A palletizing robot stands on a column of 203.2 mm square steel tube. This part joins the column to a concrete floor between two pallets. Datum: the column's middle, y forward.

- The arm's shoulder drive, 1.19 m above the floor, gives up to 1,530 N m. In a hard stop the arm also pushes sideways at that height. Together they can tip the column with about 3,000 N m at the floor, in any direction.
- It is fixed with 16 mm concrete anchors, which must be reachable beside the column.
- A pallet guide, 440 mm long, stands on it along x = 232, with its middle at y = 540. Its three M8 screws, 180 mm apart, are driven from above.
- Stay within 270 mm to each side of the datum, 200 mm behind it and 850 mm ahead.
- Pallet trucks will bump its edge.
- It will be painted together with the column.
- Make 1,500 a year.

The column needs a wide stance, and the pallet guide needs a base far ahead of it. One steel plate of 490 x 940 mm gives both, running from 170 mm behind the column's middle to 770 mm ahead. S235 welds readily to the tube.

Four 18 mm holes take the anchors, at (±215, -140) and (±188, 335), all well clear of the column. The arm's mass is taken to swing about 1.25 m from the shoulder, so a stop at full torque pushes there with 1,530 / 1.25 = 1,220 N. At the floor that makes 1,530 + 1,220 x 1.19 = 3,000 N m. Tipped diagonally, one anchor takes the most: 3,000 x √(1/0.752² + 1/0.95²) = 5,100 N. At 19.05 mm thick, a 200 mm wide strip of plate sees about 105 MPa at the column from that pull, 250 mm away, which is under half of S235's yield.

The thickness also takes the guide's M8 threads directly, so no nuts are needed under the plate. Laser cutting makes the outline, with 12 mm corners. A fifth 18 mm hole lies at the column's middle.

CAD program (FreeCAD, mm):

```python
"""Floor plate."""

import FreeCAD as App
import Part
from FreeCAD import Vector

CLEAR = {2.5: 2.9, 3: 3.4, 4: 4.5, 5: 5.5, 6: 6.6, 8: 9, 10: 11, 12: 13.5, 16: 18}
FLOOR_PLATE, FLOOR_CORNER = (490, 940, 19.05), 12
FLOOR_PLATE_Y = 300  # its middle, ahead of the column's middle
ANCHORS = [(side * x, y) for side in (-1, 1) for x, y in ((215, -140), (188, 335))]
GUIDE_AT, GUIDE_SCREWS = (232, 540), (-180, 0, 180)


def holes(part, points, d, start, end):
    """Drills the part from one level to another."""
    drills = [
        Part.makeCylinder(d / 2, abs(end - start), Vector(x, y, min(start, end)))
        for x, y in points
    ]
    return part.cut(drills)


width, length, t = FLOOR_PLATE
plate = Part.makeBox(width, length, t, Vector(-width / 2, FLOOR_PLATE_Y - length / 2, 0))
corners = [e for e in plate.Edges if e.BoundBox.ZLength > t / 2]
plate = plate.makeFillet(FLOOR_CORNER, corners)
plate = holes(plate, ANCHORS + [(0, 0)], CLEAR[16], 0, t)
plate = holes(plate, [(GUIDE_AT[0], GUIDE_AT[1] + y) for y in GUIDE_SCREWS], 8, 0, t)

result = plate
Part.show(result)
```
